- Holds meat strips on top of a grinder while the operator feeds them into a hole.
- Datum: centre of the feed hole, at the tray's underside.
- A tube of 50 mm outside and 48 mm bore hangs below the hole and plugs into a fixed neck. The neck's flat top, 74 mm across, carries the tray.
- Second support: a strip 26 mm wide, 238 mm behind the hole. It is flat for 119 mm each side of the centre line, then turns up 30 mm at 25° from upright.
- The tray must hold 3.5 kg of meat without heaping and bear 80 N. A pusher's collar, 62 mm across, lands round the hole with 100 N.
- Room: 340 mm wide, 95 mm high, 150 mm ahead of the hole and 340 mm behind.
- Lifted off and washed hot daily. 3,000 a year.

The 25° ears of the rear support settle the walls: they slope 25° too, so the tray nests between the ears and cannot slide sideways. That slope also lets a press draw the tray in one stroke, and 3,000 a year pays for the die.

The sheet is 0.8 mm 304, polished. At 396 × 300 mm and 45 mm deep it holds about 3.9 litres level, or 4.1 kg of meat. The feed hole is 96 mm ahead of the tray's middle, so the load's centre falls between the two supports.

The bottom edge has an 8 mm radius and the plan corners are large, which helps the draw and leaves nowhere for scraps to lodge. An 11 mm flat rim stiffens the thin wall and gives fingers a hold.

The hole is 48 mm, the same as the tube's bore, so meat meets no step once the tube is welded on. The pusher's collar lands over the neck's flat top, so its 100 N goes straight down into the neck and does not bend the sheet.

The model, in FreeCAD:

```python
"""Tray. The origin is the middle of its underside, Z up; the feed hole's centre, the brief's datum, is at X = -96."""

from math import cos, radians, sin, tan

import FreeCAD as App
import Part
from FreeCAD import Vector

NECK_X = 84
SPIGOT_BORE = 48
TRAY_L, TRAY_W, TRAY_H, TRAY_T, TRAY_RIM, TRAY_R, TRAY_SLOPE, TRAY_FILLET, TRAY_X = 396, 300, 45, 0.8, 11, 40, 25, 8, 180

TRAY_RUN = TRAY_H * tan(radians(TRAY_SLOPE))

Z_AXIS = Vector(0, 0, 1)
CORNER_R = TRAY_R + TRAY_RIM
CORNER_X = TRAY_L / 2 - CORNER_R
CORNER_Y = TRAY_W / 2 - CORNER_R


def bend(x, z, radius, start, end):
    """Start, middle and end of an arc in the XZ plane."""
    return [
        Vector(x + radius * cos(radians(a)), 0, z + radius * sin(radians(a)))
        for a in (start, (start + end) / 2, end)
    ]


def tray_form(inset):
    """The tray's underside in section, from a corner's axis out to the edge, or with inset its top side."""
    half_turn = tan(radians(45 - TRAY_SLOPE / 2))
    shrink = TRAY_RIM + TRAY_RUN + inset * half_turn
    rim = TRAY_H - TRAY_T + inset
    foot = CORNER_R - shrink
    crest = foot + (rim - inset) * tan(radians(TRAY_SLOPE))
    floor_r = TRAY_FILLET - inset
    rim_r = 3.5 + inset
    low = bend(foot - floor_r * half_turn, inset + floor_r, floor_r, -90, -TRAY_SLOPE)
    high = bend(crest + rim_r * half_turn, rim - rim_r, rim_r, 180 - TRAY_SLOPE, 90)
    curves = [
        Part.LineSegment(Vector(0, 0, inset), low[0]),
        Part.Arc(*low),
        Part.LineSegment(low[2], high[0]),
        Part.Arc(*high),
        Part.LineSegment(high[2], Vector(CORNER_R, 0, rim)),
    ]
    return [curve.toShape() for curve in curves]


# Out along the underside, up the edge, back along the top side and down the axis
edge = Part.makeLine(Vector(CORNER_R, 0, TRAY_H - TRAY_T), Vector(CORNER_R, 0, TRAY_H))
axis = Part.makeLine(Vector(0, 0, TRAY_T), Vector(0, 0, 0))
section = Part.Face(Part.Wire(tray_form(0) + [edge] + tray_form(TRAY_T)[::-1] + [axis]))
turned = section.rotated(Vector(0, 0, 0), Z_AXIS, 90)

# Two sides and two corners, then the same again half a turn round
right = Vector(CORNER_X, CORNER_Y, 0)
left = Vector(-CORNER_X, CORNER_Y, 0)
half = [
    section.translated(Vector(CORNER_X, -CORNER_Y, 0)).extrude(Vector(0, 2 * CORNER_Y, 0)),
    section.translated(right).revolve(right, Z_AXIS, 90),
    turned.translated(right).extrude(Vector(-2 * CORNER_X, 0, 0)),
    turned.translated(left).revolve(left, Z_AXIS, 90),
]
other_half = [piece.rotated(Vector(0, 0, 0), Z_AXIS, 180) for piece in half]

floor = Part.makeBox(2 * CORNER_X, 2 * CORNER_Y, TRAY_T, Vector(-CORNER_X, -CORNER_Y, 0))
spigot_hole = Part.makeCylinder(SPIGOT_BORE / 2, TRAY_T + 2, Vector(NECK_X - TRAY_X, 0, -1))

tray = floor.multiFuse(half + other_half).removeSplitter().cut(spigot_hole)

result = tray
Part.show(result)
```
